Hold a 195 g battery upright in a crawler's hull and keep a running belt off it. The pack is 37.2 mm square with 9.3 mm corner radii and 67 mm high; foam in the lid presses on its top.

Datum: the pack's centre, on the floor of a well 41.4 mm square with 11 mm corners and 6 mm deep. x points forward, y left.

- Two M3 threads in the hull floor above the well: x -26, y ±9.
- Belt: inner edge at y 22.8, or 22.2 when it runs against its pulleys' flanges; both runs between heights 19 and 40.
- Motor: its end at x 20.5, from height 16.9 up, about y 4.
- Rear axle: 10 mm thick, at x -27, height 29.5. Its 16 mm pulley hub begins at y 16.2. The axle goes in after the tray, whose screws it then covers.

Dry inside, with knocks from driving. 60 sets a year.

What matters here is thin walls in a crowded space, with ears on one side only. Sintered PA12 gives that without a mould at 60 a year, and it insulates the cells.

The tray is a box 40.8 mm square: 0.3 mm of play round the pack and 1.5 mm walls. It stands in the well, which takes the side knocks. The walls rise to 52.5 mm, past both runs of the belt, and leave 2.4 mm to its inner edge, or 1.8 mm when it runs against the flanges. The outer corners follow the pack's at 11.1 mm radius, which also lets the pulley's hub pass.

A full front wall would end only 0.1 mm from the motor. It is therefore cut away above 14.5 mm, and the pack itself keeps 1.9 mm.

Two ears, 3.5 mm thick, reach back over the hull floor to the screws. The rim inside is chamfered to lead the pack in.

CAD program (FreeCAD, mm):

```python
"""Battery tray."""

import FreeCAD as App
import Part
from FreeCAD import Vector

CLEAR = {2: 2.4, 2.5: 2.9, 3: 3.4, 4: 4.5}
LEAD_IN = 0.5
FLOOR_Z = 11.5
WELL_Z = 5.5
FOOT_T = 3.5
CELL_D = 18.6
TRAY_PLAY, TRAY_WALL, TRAY_FLOOR, TRAY_H, TRAY_EAR = 0.3, 1.5, 1, 52.5, 8  # its wall stands between the cells and both runs of the belt
TRAY_NOTCH = (3, 14.5)  # for the motor's end: how far into the front, and from what height
TRAY_W = 2 * (CELL_D + TRAY_PLAY + TRAY_WALL)
TRAY_SCREWS = [(-26, s * 9) for s in (-1, 1)]


def slab(span, width, radius, z, height, y=0):
    """A rounded rectangle between two values of x, extruded up from z."""
    box = Part.makeBox(span[1] - span[0], width, height, Vector(span[0], y - width / 2, z))
    return box.makeFillet(radius, [e for e in box.Edges if e.BoundBox.ZLength > height / 2])


tray = slab((-TRAY_W / 2, TRAY_W / 2), TRAY_W, CELL_D / 2 + TRAY_PLAY + TRAY_WALL, 0, TRAY_H)

ears = []
for x, y in TRAY_SCREWS:
    ear = slab((x - TRAY_EAR / 2, 0), TRAY_EAR, TRAY_EAR / 2 - 1, FLOOR_Z - WELL_Z, FOOT_T, y)
    ears.append(ear.cut(Part.makeCylinder(CLEAR[3] / 2, TRAY_H, Vector(x, y, 0))))
tray = tray.multiFuse(ears).removeSplitter()

inside = TRAY_W - 2 * TRAY_WALL
tray = tray.cut(slab((-inside / 2, inside / 2), inside, CELL_D / 2 + TRAY_PLAY, TRAY_FLOOR, TRAY_H))

top = max(tray.Faces, key=lambda f: f.CenterOfMass.z)
rim = [e for w in top.Wires if not w.isSame(top.OuterWire) for e in w.Edges]
tray = tray.makeChamfer(LEAD_IN, rim)

tray = tray.cut(Part.makeBox(TRAY_W, TRAY_W, TRAY_H, Vector(TRAY_W / 2 - TRAY_NOTCH[0], -TRAY_W / 2, TRAY_NOTCH[1])))

result = tray
Part.show(result)
```
